A grinding wheel throws deionised water and silicon slurry at the front and rear walls of its wet room. Design the strip that leads what runs down each wall into the floor tray. One shape should serve front and rear; that makes 40 a year.

The strip hangs on a horizontal rail of mild steel tube, 20 mm high. Datum is the rail's lower inner edge.

- Tray: its wall stands 4 to 5.5 mm inward of the datum, and its rim is 8 mm below it.
- Above: a sheet flange lies on top of the rail and reaches 14 mm inward.
- Ends: a partition and an end frame, 701 mm apart.
- At the end frame, a 6 mm pane hangs down. Its lower edge runs at 45 degrees from 4 mm inward and 1 mm above the datum to 9 mm inward and 4 mm below it.

The only load is the splashing.

The water has to cross the tray's rim and drop inside it, so the strip is a flat leg on the rail with a lip sloping inward at 45 degrees. The leg is 18.5 mm high and lies flat on the 20 mm rail, under the flange. The lip goes 20 mm in and 20 mm down. Its edge ends 11 mm below the tray's rim and 14.5 mm inside the tray's wall, so drips can't run back over it. On its way it passes the rim with about 2.5 mm to spare, and its slope runs under the pane's bevelled edge.

Constant wetting calls for stainless 304, and 1.5 mm is enough where only water bears on it. It is laser-cut, folded once, passivated and welded to the rail, so there are no screw holes to leak. The weld's heat spoils the passive film beside it, so the seam is then brushed clean and painted over with the rail.

At 699.5 mm it leaves 1.5 mm in all at its ends. Both ends are alike, so the rear one is the same piece turned round.

The model, in OpenSCAD:

```openscad
// Splash skirt. x runs along the rail from the strip's middle, y inward from the rail's inner face, z up from the floor.
// The datum, the rail's lower inner edge, is at y = 0, z = 1128.

$fn = 96;

LENGTH = 1150;
SILL_Z = 1150;
SKIN = 2;  // sheet
THIN = 1.5;
TUBE_H = 20;
WALL_X = 420;  // partition between the column room and the wet room
INNER_X = [SKIN + TUBE_H, LENGTH - SKIN - TUBE_H];
END_X = INNER_X[1] - 5;
SKIRT_X = [WALL_X + SKIN + 1, END_X - 0.5];
SKIRT_TOP = SILL_Z - SKIN - 0.5;
SKIRT_BEND = SILL_Z - 21;
SKIRT_LIP = 20;

// Points on an arc about c, from angle a to angle b.
function arc(c, r, a, b, steps = $fn / 8) =
    [for (i = [0 : steps]) let (w = a + (b - a) * i / steps) c + r * [cos(w), sin(w)]];

// The section (y, z) of sheet t thick, bent by 45 degrees with the inside radius r.
module folded(top, bend, lip, t, r) {
    centre = [r + t, bend + (r + t) * tan(22.5)];
    foot = [lip, bend - lip];
    polygon(concat(
        [[0, top]],
        arc(centre, r + t, 180, 225),
        [foot, foot + t * [cos(45), sin(45)]],
        arc(centre, r, 225, 180),
        [[t, top]]
    ));
}

half = (SKIRT_X[1] - SKIRT_X[0]) / 2;

module skirt() {
    rotate([90, 0, 90])
        linear_extrude(height = 2 * half, center = true)
            folded(SKIRT_TOP, SKIRT_BEND, SKIRT_LIP, THIN, THIN);
}

skirt();
```
